Design the upright of a robot cabinet's inner frame. Four stand at the corners of a 250 × 300 mm rectangle and join a 30 mm steel floor slab to a 20 mm steel plate that carries the arm.

- Slab and plate are parallel, 704 mm apart, and cover the upright's ends completely.
- A sudden stop of the arm puts 605 N m through the frame, either tilting it or twisting it about the vertical axis midway between the uprights.
- Two of the four also carry a light equipment rail on their front face. Its M4 screw enters 506 mm above the slab, and nobody can reach behind it.
- The finished frame is coated; the air is dry.
- 400 are needed a year, preferably all alike.

Twisting is the harder case. Each upright stands 195 mm from the axis, so it takes 605 / (4 × 0.195) = 775 N sideways. Fixed at both ends, it bends with 775 × 0.352 = 273 N m.

A 50 mm square tube with a 4 mm wall keeps this below 40 MPa, even across its corners, and resists equally well both ways. It is stock S235, sawn square to 704 mm and welded at both ends, so length is the only dimension to cut.

The rail's screw gets an M4 thread straight in the 4 mm wall, at 506 mm. The same hole lets hot air out while the second end is welded shut. Every upright needs that vent, so all four have the hole and there is only one part to stock.

The part in FreeCAD (millimetres):

```python
"""Frame leg."""

import FreeCAD as App
import Part
from FreeCAD import Vector

DECK = 860
SHEET = 2
PLINTH_TOP = 140
PLINTH_SHEET = 3
SHIM = 3
SLAB_TOP = PLINTH_TOP - PLINTH_SHEET - SHIM
LEG, LEG_WALL, TOP_PLATE = 50, 4, (320, 370, 20)
LEG_LENGTH = DECK - SHEET - TOP_PLATE[2] - SLAB_TOP
RAIL_HEIGHT = 640


def rounded_bar(size, corner, length):
    bar = Part.makeBox(size, size, length, Vector(-size / 2, -size / 2, 0))
    upright = [e for e in bar.Edges if e.BoundBox.ZLength > length / 2]
    return bar.makeFillet(corner, upright)


def box_tube(size, wall, corner, length):
    return rounded_bar(size, corner, length).cut(rounded_bar(size - 2 * wall, corner - wall, length))


leg = box_tube(LEG, LEG_WALL, 2 * LEG_WALL, LEG_LENGTH)
hole = Part.makeCylinder(4 / 2, LEG_WALL, Vector(LEG / 2 - LEG_WALL, 0, RAIL_HEIGHT - SLAB_TOP), Vector(1, 0, 0))
leg = leg.cut(hole)  # takes the rail, and vents the weld

result = leg
Part.show(result)
```
